Two steel ropes swing a walking robot's thigh by pulling on a drum at the hip, which turns with the thigh.

Measured from the hip axis and the drum's middle:
- The drum fills the 102 mm between two thigh rails. Each rail is held by four M5 screws on a 54 circle, at 45 degrees to the ropes' anchors.
- A trunnion flange, 43.9 across and 5 thick, stands into each end and must run true with the ropes.
- Ropes of 3 mm at 17 either side of the middle, on a 40 mm pitch radius, each fixed by a swaged nipple 6 x 9 at its own middle.
- 1,250 N in each rope gives 100 N m at peak, over 120 degrees of travel.
- A motor's encoder and a plate both come within 46 of the axis; keep to 45.
- It swings with the leg, so mass counts. 10 a year.

The grooves and both trunnion seats have to share one axis, so the drum is turned from 7075-T6 with all of them cut in one chucking.

Two rims of 86 diameter carry the ropes and stay 2 inside the 45 limit. Each has a radial hole 6 across and 10 deep for its nipple, in a light press fit.

Between the ends the body is a tube of 64 outside and 60 inside. Half the torque goes to each rail, and the 2 mm wall sees only 50,000 / (2 x 3,019 x 2) = 4 MPa before its holes, so rings of four holes, 20 and 14 across, lighten it further.

The ends are rings 12 long. They are bored to 44 for the trunnion flanges, and that opening also lets the boring bar in to hollow the middle. The ring that is left holds the M5 threads, which run its full length.

The model, in build123d:

```python
"""Hip drum. The hip axis is z, outward; the anchors lie on +x."""

import math
from build123d import *

PULLEY_R = 40  # the ropes' pitch radius on the drum
LEAD_IN = 0.4
BLOCK_W = 102
ROPE_D, ROPE_X, GROOVE_W = 3, 17, 3.15
SHEAVE_T = 8
PULLEY_RIM = 3
ANCHOR_D = 6
ANCHOR_L = 9
TRUNNION_FLANGE = 44
DRUM_D, DRUM_CIRCLE, DRUM_END, DRUM_HOLLOW, DRUM_GROOVES = 64, 54, 12, 60, (ROPE_X, -ROPE_X)  # the drum is hollow
DRUM_HOLES = {0: 20, 30: 14, -30: 14}  # rings of four holes: place along the drum, diameter
DOWN = (Align.CENTER, Align.CENTER, Align.MAX)
X, Y, Z = Vector(1, 0, 0), Vector(0, 1, 0), Vector(0, 0, 1)


def at(origin, z=Z, x=None):
    """A place whose z axis points along z."""
    return Plane(origin=origin, z_dir=z, x_dir=x if x is not None else X if abs(Vector(z).X) < 0.9 else Y).location


def circle_of(d, count=4, start=45):
    return [(d / 2 * math.cos(math.radians(start + k * 360 / count)), d / 2 * math.sin(math.radians(start + k * 360 / count))) for k in range(count)]


def bore(d, depth, lead_in=0):
    Cylinder(d / 2, depth, align=DOWN, mode=Mode.SUBTRACT)
    if lead_in:
        Cone(d / 2, d / 2 + lead_in, lead_in, align=DOWN, mode=Mode.SUBTRACT)


def rope_groove(pitch_r, z):
    with BuildSketch(Plane.XZ) as groove:
        with Locations((pitch_r - ROPE_D / 2 + 5, z)):
            SlotOverall(10, GROOVE_W)
    revolve(groove.sketch, axis=Axis.Z, mode=Mode.SUBTRACT)


def anchor_hole(z):
    """Takes the nipple that is swaged on the middle of the rope: a light press, which a pull on the rope undoes"""
    with Locations(at((PULLEY_R + PULLEY_RIM, 0, z), X)):
        bore(ANCHOR_D - 0.01, ANCHOR_L + 1)


with BuildPart() as drum:
    Cylinder(DRUM_D / 2, BLOCK_W)
    for z in DRUM_GROOVES:
        with Locations((0, 0, z)):
            Cylinder(PULLEY_R + PULLEY_RIM, SHEAVE_T)
        rope_groove(PULLEY_R, z)
        anchor_hole(z)
    Cylinder(DRUM_HOLLOW / 2, BLOCK_W - 2 * DRUM_END, mode=Mode.SUBTRACT)
    for z, d in DRUM_HOLES.items():
        with Locations(*[at(way * DRUM_D / 2 + z * Z, way) for way in (X, Y, -X, -Y)]):
            bore(d, DRUM_D / 8)
    for s in (1, -1):
        with Locations(at((0, 0, s * BLOCK_W / 2), s * Z)):
            bore(TRUNNION_FLANGE, DRUM_END, LEAD_IN)
        with Locations(*[at((x, y, s * BLOCK_W / 2), s * Z) for x, y in circle_of(DRUM_CIRCLE)]):
            bore(5, DRUM_END)

result = drum.part
```
